Holds one lithium pack on the floor of a rover's body.

- Pack: 150 x 72 x 60 mm, 1.25 kg, standing on its 150 x 72 face. It may swell a few millimetres in width.
- A 2 mm foam pad, 150 x 72 mm, goes under the pack.
- Two hook-and-loop straps, 20 mm wide and 1.5 mm thick, tie the pack down, 45 mm to each side of the middle. They must pull out and go back with the tray in place.
- The floor is flat sheet, with M4 nuts 20 mm to each side of the middle, along the pack's length.
- Room: 160 mm along the pack, and 116 mm across, the width of the hatch above.
- Shocks of about 10 g on rough ground, so some 120 N in any direction.
- Packs are changed in the field from above, with gloves on.
- Two trays a year.

Two trays a year don't pay for a mould, and bent sheet would put metal edges against a lithium pack. I print them in PETG, standing on the floor face.

The tray is 156 x 82 x 24 mm with 2.5 mm walls. Inside it is 151 x 77 mm: the ends fit closely, and each long side leaves 2.5 mm for swelling. Above the pad the walls still hold 17 mm of the pack, while most of it stands free to be grasped.

The straps run through two channels under the floor, 22 mm wide and 2 mm high, so they slide with the tray screwed down. The floor is 5 mm thick, which leaves 3 mm over the channels. The M4 screws have button heads, 2.2 mm high, which are sunk 2.4 mm from above onto 2.6 mm of material, and so lie below the pad. Cap heads, 4 mm high, would stand 1.6 mm up into it and mustn't be used.

The model, in build123d:

```python
"""Battery tray."""

from build123d import *

CLEAR = {3: 3.4, 4: 4.5, 5: 5.5, 6: 6.6}
TRAY, TRAY_WALL, TRAY_FLOOR, TRAY_SCREW_X, STRAP, STRAP_X = (156, 82, 24), 2.5, 5, 20, (20, 1.5), 45  # 2.5 mm along each side of the pack, for swelling
DOWN = Vector(0, 0, -1)
ON_BASE = (Align.CENTER, Align.CENTER, Align.MIN)
BOTH = (1, -1)


def holes(d, spots, depth, way=DOWN):
    with Locations(*[Plane(spot, z_dir=way) for spot in spots]):
        Cylinder(d / 2, depth, align=ON_BASE, mode=Mode.SUBTRACT)


def pairs(spots, pitch, z=0):
    return [(x + s * pitch / 2, y, z) for x, y in spots for s in BOTH]


TRAY_SEAT = 2.6

length, width, height = TRAY
screw_spots = pairs([(0, 0)], 2 * TRAY_SCREW_X, TRAY_FLOOR)
with BuildPart() as tray:
    with BuildSketch():
        RectangleRounded(length, width, 4)
    extrude(amount=height)
    with BuildSketch(Plane.XY.offset(TRAY_FLOOR)):
        RectangleRounded(length - 2 * TRAY_WALL, width - 2 * TRAY_WALL, 1.5)
    extrude(amount=height, mode=Mode.SUBTRACT)
    with Locations(*pairs([(0, 0)], 2 * STRAP_X)):  # the straps pass under it
        Box(STRAP[0] + 2, width, STRAP[1] + 0.5, align=ON_BASE, mode=Mode.SUBTRACT)
    holes(CLEAR[4], screw_spots, TRAY_FLOOR)
    holes(9, screw_spots, TRAY_FLOOR - TRAY_SEAT)

result = tray.part
```
